A cast-iron table runs on ball blocks that grip V-grooves on both sides of a beam. The front blocks need to be pressed into their groove to take out the play. This part holds the screw that does it, one for each front block.

The block hangs under the table and is 33 mm high, its steel middle 72 mm long. The screw is an M8 x 30 with a 4 mm lock nut. It presses squarely on the block's front face, at mid-length. In front of that face the table's flat underside is solid metal for 30 mm.

The groove's 45° flanks turn a block's load into an equal push outward. Count 370 N of weight, 410 N from someone leaning with 400 N on the middle of the table's front edge and 220 N of cutting force: 1 kN against the screw.

Dust and chips fall here. Make 300 a year.

A small block under the table is enough: 50 mm long, 16 mm deep and 25 mm high. I saw it from 25 x 16 mm S235 bar, drill it, tap it and blacken it.

The M8 thread runs through the middle, 12.5 mm below the table, so the screw meets the block well inside its 33 mm of height. The lug stands 2 mm in front of the block. With 16 mm of lug and 4 mm of nut, 8 mm of the screw are left for setting.

Two M6 screws go up through 6.6 mm holes, 32 mm apart, one on each side of the setting screw. The 1 kN tries to tip the lug about its front edge, 8 mm from these screws. They hold 1,000 x 12.5 / 8 = 1.6 kN between them, which is easy for M6.

The lug ends 18 mm from the block, so it seats wholly on the table's solid part.

CAD program (FreeCAD, mm):

```python
"""Setting lug."""

import FreeCAD as App
import Part
from FreeCAD import Vector

SETTING_LUG = (50, 16, 25)
SETTING_HOLES = 32
CLEAR = {4: 4.5, 5: 5.5, 6: 6.6, 8: 9, 10: 11, 12: 13.5}
BACK = Vector(0, 1, 0)
UP = Vector(0, 0, 1)

length, width, height = SETTING_LUG

lug = Part.makeBox(length, width, height, Vector(-length / 2, -width / 2, -height / 2))

holes = [Part.makeCylinder(8 / 2, width, Vector(0, -width / 2, 0), BACK)]
for x in (-SETTING_HOLES / 2, SETTING_HOLES / 2):
    holes.append(Part.makeCylinder(CLEAR[6] / 2, height, Vector(x, 0, -height / 2), UP))

result = lug.cut(holes)
Part.show(result)
```
